The back of a fan's motor base has a round opening that must be closed against dust once the rotor is in. The opening is 20 mm across, in the middle of a flat plastic face of radius 24.9 mm.

Six cooling vents, each 4.5 mm in diameter, lie round it with their centres at radius 18 mm, and they have to stay open. The shaft's end turns behind the opening, 0.8 mm below the face, and can come as near as 0.3 mm if the rotor is pushed.

Warm air up to 70 °C blows past. Nothing may stand more than 0.5 mm off the face. The cover is never taken off in service. 60,000 a year, put on by hand or by a simple machine.

Nothing loads this cover, so a sticker does the job: a disc of adhesive PET film, 0.1 mm thick. Polyester stays flat and keeps its size at 70 °C.

The diameter follows from the two neighbours. The opening ends at radius 10 and the vents begin at 15.75. At 26 mm across, the disc has a 3 mm band to stick with and stays 2.75 mm clear of the vents, so it can sit a little off centre without harm.

A disc has no corners for the air to lift, and it can go on at any angle. It is cut on a steel-rule die, which costs little for such a plain outline.

The model, in OpenSCAD:

```openscad
// Hub label.

$fn = 96;

label_t = 0.1;
hub_label_d = 26;

cylinder(h = label_t, d = hub_label_d);
```
